A toy robot has a small amber window across its chest, and this part fills it. The chest is two shells that meet on the robot's centre plane, and each has half of the opening.

With the middle of the opening on the outer surface as datum, the opening is 24.2 mm long across the seam and 6.6 mm high. The wall is 2 mm thick. The flat round it is at least 12 mm high, and there are 8 mm free behind. The window goes into one shell from the seam before the other closes over it.

It must look like a raised lens, survive drops, and stay put under the 90 N pull of the toy safety test. The line should need no glue or tool for it. We build 200,000 toys a year.

No glue and a split opening point to a piece that the two shells trap. I give it one section all along: an outer face 10 mm high, a 6.4 mm neck through the opening, and an inner flange 8.8 mm high. The 2.4 mm groove between them slides over the 2 mm wall from the seam.

Clear amber polycarbonate, moulded, takes drops that would crack a brittle clear plastic. The face stands 2 mm proud with bevelled edges, so it catches the light.

A slot 4 mm wide runs up the back and splits the inner part into two legs, so that the section does not become a thick block. The flange is 1.3 mm thick in the middle and 0.9 mm at the ends, where the draft thins it: 90 N over 2 × 24 × 1.1 mm² is 1.7 MPa in shear. The legs work harder, in bending. Each takes 45 N, at worst at the flange's edge, 1.8 mm from the leg's middle, and is 1.0 mm thick on average: 45 × 1.8 / (24 × 1.0² / 6) is 20 MPa, and the direct pull adds 2 MPa. Polycarbonate yields at about 60 MPa, so the legs hold.

The 24 mm length leaves 0.1 mm at each end. Draft runs both ways from the middle, where the tool parts.

The part in CadQuery (millimetres):

```python
"""Chest lens. X along the facet that it sits in, Y inward."""

import cadquery as cq

DRAFT = 1.0  # degrees on skins
LENS_HALF = 12.0

face = (
    cq.Sketch()
    .polygon([(5, -0.1), (-5, -0.1), (-4, -2), (4, -2), (5, -0.1)])
    .vertices("<Y")
    .fillet(1)
)

# the lens, its web, the two legs and their hooks, all drafted from the parting
lens = (
    cq.Workplane("XY")
    .placeSketch(face)
    .extrude(LENS_HALF, taper=DRAFT)
    .pushPoints([(0, 0.1)])
    .rect(6.4, 2.2)
    .extrude(LENS_HALF, taper=DRAFT)
    .pushPoints([(-2.6, 1.8), (2.6, 1.8)])
    .rect(1.2, 3.6)
    .extrude(LENS_HALF, taper=DRAFT)
    .pushPoints([(-3.2, 2.95), (3.2, 2.95)])
    .rect(2.4, 1.3)
    .extrude(LENS_HALF, taper=DRAFT)
)

# drawn both ways from the parting
result = lens.mirror("XY", union=True)
```
